Design the wheel that turns one axis of an outdoor fire monitor: 40 N m running, 65 N m at peak, 600 wheels a year. Heights are from the worm's plane, angles from the key. The hardened, right-hand, single-start worm has a normal module of 1.5, a 17.6 mm pitch diameter and a 20 degree pressure angle, lies 60 mm from the axis and drives at 68:1. The wheel sits on an 80.08 mm seat against a collar at -5 mm; a 4 mm key stands 1.5 mm proud. The housing around it is 107.4 mm in bore, with a ceiling at +9 mm. A 5 mm stop pin hangs from there to +5.5 mm at 48 mm radius; it must meet the wheel at the key's angle and leave 345 degrees free. Magnets 5 mm across and 2 mm thick face upward at 45 mm radius, at 150.5 and 165.5 degrees on one axis and at 165.5 and 295.5 on the other.

Phosphor bronze runs well on a hardened worm. The blank is turned and the 68 teeth are hobbed with a cutter of the worm's size. A throat of 7.3 mm radius lets the flanks wrap the worm and touch along lines instead of at a point. The wheel is 10 mm wide, and the middle 6.6 mm bears. Its 106 mm rim runs 0.7 mm clear of the housing.

The bore is 80 mm, which gives 0.08 mm of press, and a keyway 1.8 mm deep backs it up.

The stop is a lug in one piece with the wheel, 5 mm wide and 3.5 mm high, 0.5 mm below the ceiling. With the 5 mm pin it blocks about 12 degrees, so 348 remain. At 65 N m it takes 1.4 kN, or 42 MPa of shear over its 5 x 6.5 mm root. It ends at 49 mm radius, clear of the hob.

Three magnet pockets serve both axes, so there is only one wheel to make.

CAD program (CadQuery, mm):

```python
"""Worm wheel."""

import math
import cadquery as cq

ELEVATION = 3
SHOULDER_Z = 9
LUG_W, LUG_FROM, LUG_TO, LUG_GAP = 5, 42.5, 49, 0.5  # the wheel's stop lug
KEY_W = 4
KEY_WAY = 1.8
KEY_FIT = 0.02
MAGNET_D, MAGNET_H, MAGNET_R = 5, 2, 45
SWITCH_ANGLE = 158
PAN_RANGE, TILT_RANGE = (-172.5, 172.5), (-40 - ELEVATION, 90 - ELEVATION)
CENTRES = 60
MODULE, TEETH, WORM_D, PRESSURE_ANGLE, BACKLASH = 1.5, 68, 17.6, 20, 0.2
WHEEL_W = 10
WHEEL_RIM = 106
WHEEL_BORE = 80
THROAT_W = 6.6  # the width that bears; beyond it the teeth run on straight and let the grease in
LEAD_ANGLE = math.degrees(math.asin(MODULE / WORM_D))
LEAD = math.pi * MODULE / math.cos(math.radians(LEAD_ANGLE))
WHEEL_D = TEETH * LEAD / math.pi
PAN_WHEEL_TURN, TILT_WHEEL_TURN = 180, 309.5  # where the lug stands in each housing at zero travel, from the stop pin
END_ANGLES = ([(SWITCH_ANGLE - PAN_WHEEL_TURN + end) % 360 for end in PAN_RANGE], [(SWITCH_ANGLE - TILT_WHEEL_TURN + end) % 360 for end in TILT_RANGE])


def sin(degrees):
    return math.sin(math.radians(degrees))


def cos(degrees):
    return math.cos(math.radians(degrees))


def tan(degrees):
    return math.tan(math.radians(degrees))


def polar(r, degrees):
    return r * cos(degrees), r * sin(degrees)


LUG_TOP = SHOULDER_Z - LUG_GAP


def worm_gap(d):
    """Width of the worm's groove at diameter d."""
    return LEAD / 2 + (d - WORM_D) * tan(PRESSURE_ANGLE)


THROAT_R = WORM_D / 2 - MODULE
FLANK_DEPTHS = (11, 10, 9, 8, 7)  # from the worm's axis, for the wheel's flank from root to rim


def worm_flank(side, depth, z):
    """Where a flank of the worm's thread, with its backlash, lies along the worm, at a depth toward the wheel and a height z."""
    throat_z = max(-THROAT_W / 2, min(z, THROAT_W / 2))
    crest = LEAD * math.atan2(throat_z, depth) / math.tau + (z - throat_z) * tan(LEAD_ANGLE)
    return crest + side * (LEAD + BACKLASH - worm_gap(2 * math.hypot(depth, throat_z))) / 2


def wheel_flank(side, depth, z):
    """The point of the wheel that mates with that point of the worm: they touch as its normal passes through the pitch line."""
    along = worm_flank(side, depth, z)
    slope = (worm_flank(side, depth + 0.01, z) - along) / 0.01
    touch = (CENTRES - WHEEL_D / 2 - depth) / slope
    angle = math.atan2(touch, CENTRES - depth) + 2 * (along - touch) / WHEEL_D
    return cq.Vector(*polar(math.hypot(CENTRES - depth, touch), math.degrees(angle)), z)


def wheel_gap(z):
    """The section at height z of the gap between two teeth, about +x."""
    left, right = ([wheel_flank(side, depth, z) for depth in FLANK_DEPTHS] for side in (1, -1))
    return cq.Wire.assembleEdges([
        cq.Edge.makeSpline(right),
        cq.Edge.makeLine(right[-1], left[-1]),
        cq.Edge.makeSpline(left[::-1]),
        cq.Edge.makeLine(left[0], right[0]),
    ])


MAGNET_POCKETS = [polar(MAGNET_R, angle) for angle in sorted({*END_ANGLES[0], *END_ANGLES[1]})]

gap = cq.Solid.makeLoft([wheel_gap(k * (WHEEL_W + 0.4) / 8) for k in range(-4, 5)])
gaps = [gap.rotate(cq.Vector(0, 0, 0), cq.Vector(0, 0, 1), (k + 0.5) * 360 / TEETH) for k in range(TEETH)]

blank = (
    cq.Workplane("XY", origin=(0, 0, -WHEEL_W / 2))
    .circle(WHEEL_RIM / 2)
    .circle(WHEEL_BORE / 2)
    .extrude(WHEEL_W)
    .edges("%CIRCLE")
    .edges(cq.selectors.RadiusNthSelector(0))
    .chamfer(0.8)
    .cut(cq.Workplane(obj=cq.Solid.makeTorus(CENTRES, THROAT_R)))
)

lug_from_x, lug_to_x = (math.sqrt(r**2 - (LUG_W / 2) ** 2) for r in (LUG_FROM, LUG_TO))
lug = (
    cq.Workplane("XY", origin=(0, 0, WHEEL_W / 2))
    .moveTo(lug_from_x, -LUG_W / 2)
    .lineTo(lug_to_x, -LUG_W / 2)
    .threePointArc((LUG_TO, 0), (lug_to_x, LUG_W / 2))
    .lineTo(lug_from_x, LUG_W / 2)
    .threePointArc((LUG_FROM, 0), (lug_from_x, -LUG_W / 2))
    .close()
    .extrude(LUG_TOP - WHEEL_W / 2)
)

keyway = cq.Workplane("XY").box(WHEEL_BORE / 2 + KEY_WAY, KEY_W + KEY_FIT, WHEEL_W, centered=(False, True, True))

pockets = (
    cq.Workplane("XY", origin=(0, 0, WHEEL_W / 2))
    .pushPoints(MAGNET_POCKETS)
    .circle((MAGNET_D + 0.1) / 2)
    .extrude(-MAGNET_H)
)

wheel = cq.Workplane(obj=blank.val().cut(*gaps)).union(lug).cut(keyway).cut(pockets)

result = wheel
```
